This gear drives the first stage of a greased planetary gearbox from a motor shaft of 3.17 mm that turns at 5,900 rpm and stalls at 0.175 N·m. Three equally spaced planets (17 teeth, module 0.5, 20°, profile shift 0.21) circle at 7.25 mm radius in a fixed ring of 46 teeth, and the stage must reduce by at least 5:1. Seen from the motor's face, the shaft ends at 11.5 mm, the planets lie between 7.15 and 12.15 mm, and a plate with a 9 mm hole surrounds the gear at 6.5 mm; the yearly need is 900.

Eleven teeth give 1 + 46/11 = 5.18. Twelve would give only 4.83, and 46 + 12 can't be divided by three, so the planets couldn't be equally spaced. Unshifted, 11 and 17 teeth mesh at 7.00 mm. A profile shift of 0.35 here, with the planets' 0.21, brings that to 7.25 mm.

The gear is 6 mm wide and ends flush with the shaft, so 4.35 mm of each planet is in mesh. Its 6.85 mm tips pass the plate, and 0.4 mm chamfers help it into mesh.

It is pressed on with 0.015 mm of interference. Only 0.7 mm of steel lies between bore and tooth roots, and the fit stretches it to about 730 MPa. So the hobbed blank is 42CrMo4, hardened and tempered tough, and the bore is ground. The grip is about 2.7 N·m, far above stall.

The part in build123d (millimetres):

```python
"""Motor pinion. z = 0 is its end nearest the motor, 5.5 mm from the motor's face; z = 6 is flush with the shaft's end."""

from math import acos, cos, degrees, pi, radians, sin, tan
from build123d import *

EDGE = 0.3  # edge break and lead-in
MODULE, PRESSURE_ANGLE = 0.5, 20
SUN_TEETH = 11
SUN_SHIFT = 0.35
BACKLASH = 0.03  # off each tooth
ROOT_R = 0.3 * MODULE
TOOTH_LEAD = 0.4  # chamfer on the ends of teeth that slide into mesh
PINION_W, PINION_PRESS = 6, 0.015  # it holds 2.7 N m; the motor stalls at 0.18
MOTOR_SHAFT_D = 3.17


def polar(radius, angle):
    return radius * cos(radians(angle)), radius * sin(radians(angle))


def spaced(count, start=0):
    return [start + k * 360 / count for k in range(count)]


def half_section(*points):
    """The sketch that a turned piece is revolved from, through (diameter, z) points."""
    with BuildSketch(Plane.XZ) as section:
        with BuildLine():
            Polyline(*[(d / 2, z) for d, z in points], close=True)
        make_face()
    return section.sketch


def tip_diameter(teeth, shift):
    return MODULE * (teeth + 2 + 2 * shift)


def gear_outline(teeth, shift, tip_d=None, root_d=None, backlash=BACKLASH):
    """Involute teeth, the first on +x."""
    alpha = radians(PRESSURE_ANGLE)
    tip = (tip_d or tip_diameter(teeth, shift)) / 2
    root = (root_d or MODULE * (teeth - 2.5 + 2 * shift)) / 2
    base = MODULE * teeth / 2 * cos(alpha)
    start = max(base, root)
    radii = [start + (tip - start) * f for f in (0, 0.1, 0.3, 0.6, 1)]
    at_base = (pi / 2 + 2 * shift * tan(alpha) - backlash / MODULE) / teeth + tan(alpha) - alpha
    flank = [(r, degrees(at_base - tan(acos(base / r)) + acos(base / r))) for r in radii]
    foot, land, step = flank[0][1], flank[-1][1], 360 / teeth
    with BuildSketch() as outline:
        with BuildLine():
            for a in spaced(teeth):
                for side in (-1, 1):
                    Spline(*[polar(r, a + side * half) for r, half in flank])
                    if root < base:
                        Line(polar(root, a + side * foot), polar(base, a + side * foot))
                ThreePointArc(polar(tip, a - land), polar(tip, a), polar(tip, a + land))
                ThreePointArc(polar(root, a + foot), polar(root, a + step / 2), polar(root, a + step - foot))
        make_face()
        if root < base:
            fillet(outline.vertices().filter_by(lambda v: Vector(v).length < root + 0.01), ROOT_R)
    return outline.sketch


def toothed_length(teeth, shift, width):
    """The teeth of a sun or planet, chamfered at both ends."""
    tip_d = tip_diameter(teeth, shift)
    with BuildPart() as gear:
        extrude(gear_outline(teeth, shift), width)
        for z, inward in ((0, 1), (width, -1)):
            revolve(half_section((tip_d - 2 * TOOTH_LEAD, z), (tip_d + 2 * TOOTH_LEAD, z), (tip_d + 2 * TOOTH_LEAD, z + inward * 2 * TOOTH_LEAD)),
                    mode=Mode.SUBTRACT)
    return gear.part


teeth = SUN_TEETH
shift = SUN_SHIFT
width = PINION_W
bore = MOTOR_SHAFT_D - PINION_PRESS

with BuildPart() as gear:
    add(toothed_length(teeth, shift, width))
    Hole(bore / 2)
    chamfer(gear.edges().filter_by(GeomType.CIRCLE).filter_by(lambda e: e.is_closed), EDGE)

result = gear.part
```
